Two fibre plugs must become one pair, released by one thumb. Sizes in mm from the middle of the clip's front face: x back, z up from the fibre axes.

- Plug bodies: 4.47 square, corners R0.4, at y ±3.125. Stops at x 0; side barbs x 5.2 to 6.0, 1.1 high, centred at z -1.0, 0.5 proud.
- The clip goes on from behind after the cords are attached. Each cord is 2.45 across and enters from below.
- Latch beams: 2.3 wide, ending at x -0.6, tops z 6.6 with a nub to 6.9. Their ends must be pressed down about 3.5, and must not snag when the pair is dragged backwards.
- The port's face is at x -2.3; keep behind it.
- Room: 14 wide, 12 high.

Thumb force 15 N at most, 500 operations, UL 94 V-0. We build 400,000 a year.

One moulding in V-0 polyamide 6 can be both yoke and spring.

The yoke is 6.0 mm long and 12.1 mm wide, with two 4.57 mm pockets and 0.65 mm outer walls. A 2.6 mm slit under each pocket lets the cord in and the walls spread over the barbs, which then sit in notches 0.9 mm long and 1.2 mm high.

The trigger rises from the yoke's rear top edge and reaches forward over both beams, covering their ends by 1.0 mm to keep loose cords off them. It is 8.8 mm wide, swelling to 10.2 mm at the thumb pad. The leaf is about 0.45 mm thick so that it bends along its length; force and life need a test. The tip rests 0.7 mm behind the port's face, because it swings forward when pressed.

A small lip under the tip presses the beams and checks a lifted nub. The mould opens along the plugs, and the lip's 35 degree rear ramp lets it slide off the core.

The part in CadQuery (millimetres):

```python
"""Clip. Its origin is the middle of its front face."""

import math
import cadquery as cq

NOSE, NOSE_R, PITCH = 4.47, 0.4, 6.25
PLAY = 0.1
CLIP_L = 6.0
CLIP_WALL = 0.65
BARB_L = 0.8
BARB_H = 1.1
BARB_Z = -1.0
SLIT_W = 2.6
POCKET = NOSE + PLAY
CLIP_TOP = POCKET / 2 + CLIP_WALL
TRIGGER_TIP, TRIGGER_TOP, TRIGGER_W = -1.6, 7.5, 8.8
WING_X, WING_OUT = 1.6, 0.7  # the thumb pad's sides swell, and droop by as much
LIP_R, LIP_Z, LIP_H = 0.2, 6.7, 0.22  # under the trigger's tip: it presses the latches, and is a detent for a lifted latch's nub
LIP_RAMP = 35  # the lip's rear face, which lifts it off the mould's core


def trigger_plan():
    """The trigger from above: a thumb pad that swells between tip and knee."""
    end = TRIGGER_W / 2
    knee_x = 2 * WING_X - TRIGGER_TIP
    return (
        cq.Workplane("XY")
        .moveTo(TRIGGER_TIP, end)
        .threePointArc((WING_X, end + WING_OUT), (knee_x, end))
        .lineTo(CLIP_L, end)
        .lineTo(CLIP_L, -end)
        .lineTo(knee_x, -end)
        .threePointArc((WING_X, -end - WING_OUT), (TRIGGER_TIP, -end))
        .close()
    )


def winged(side_view):
    """A side view drawn across the trigger's width, and on down its two wings."""
    middle = cq.Solid.extrudeLinear(side_view, cq.Vector(0, TRIGGER_W, 0))
    wing = cq.Solid.extrudeLinear(side_view, cq.Vector(0, -2 * WING_OUT, -2 * WING_OUT))
    return cq.Workplane(obj=middle).union(cq.Workplane(obj=wing)).union(cq.Workplane(obj=wing.mirror("XZ")))


def trigger_side():
    """The trigger in side view: a thin leaf that bends along its length. It is thinnest in the middle of the thumb pad, and thickens again toward the lip."""
    lip_x, ramp_l = TRIGGER_TIP + LIP_R, LIP_H / math.tan(math.radians(LIP_RAMP))
    outline = (
        cq.Workplane("XZ", origin=(0, -TRIGGER_W / 2, 0))
        # the outer face, from its tip to its root
        .moveTo(TRIGGER_TIP, TRIGGER_TOP)
        .threePointArc((2.0, 7.1), (4.5, 6.3))
        .tangentArcPoint((5.45, 5.2), relative=False)
        .lineTo(CLIP_L, CLIP_TOP)
        # the foot, sunk in the yoke's top wall
        .lineTo(CLIP_L, POCKET / 2)
        .lineTo(4.9, POCKET / 2)
        .lineTo(4.9, CLIP_TOP)
        .lineTo(5.0, CLIP_TOP)
        # the inner face: blend, leaf, knee and pad
        .tangentArcPoint((5.4, 3.45), relative=False)
        .lineTo(5.01, 5.1)
        .tangentArcPoint((4.32, 5.89), relative=False)
        .threePointArc((2.3, 6.61), (0.5, LIP_Z + LIP_H))
        # the ramp and the lip
        .lineTo(lip_x + ramp_l, LIP_Z + LIP_H)
        .lineTo(lip_x, LIP_Z)
        .radiusArc((TRIGGER_TIP, LIP_Z + LIP_R), LIP_R)
        .close()
    )
    side = cq.Face.makeFromWires(outline.val())
    tip = max(side.Vertices(), key=lambda v: v.Z)
    return side.fillet2D(LIP_R, [tip])


trigger = winged(trigger_side()).intersect(trigger_plan().extrude(2 * TRIGGER_TOP))

# two pockets, slit below to pass the cord
pockets = (
    cq.Workplane("YZ")
    .rarray(PITCH, 1, 2, 1)
    .rect(POCKET, POCKET)
    .extrude(CLIP_L)
    .edges("|X")
    .fillet(NOSE_R)
)
slits = (
    cq.Workplane("YZ")
    .center(0, -CLIP_TOP / 2)
    .rarray(PITCH, 1, 2, 1)
    .rect(SLIT_W, CLIP_TOP)
    .extrude(CLIP_L)
)
# notches for the barbs, in both walls and the web between the plugs
notches = cq.Workplane("XY", origin=(CLIP_L, 0, BARB_Z)).box(
    2 * (BARB_L + PLAY), PITCH + 2 * CLIP_TOP, BARB_H + PLAY
)

clip = (
    cq.Workplane("YZ")
    .rect(PITCH + 2 * CLIP_TOP, 2 * CLIP_TOP)
    .extrude(CLIP_L)
    .edges("|X")
    .edges("<Z")
    .fillet(1.4)
    .edges("|X")
    .edges(">Z")
    .fillet(0.9)
    .cut(pockets)
    .cut(slits)
    .cut(notches)
    .union(trigger)
)

result = clip
```
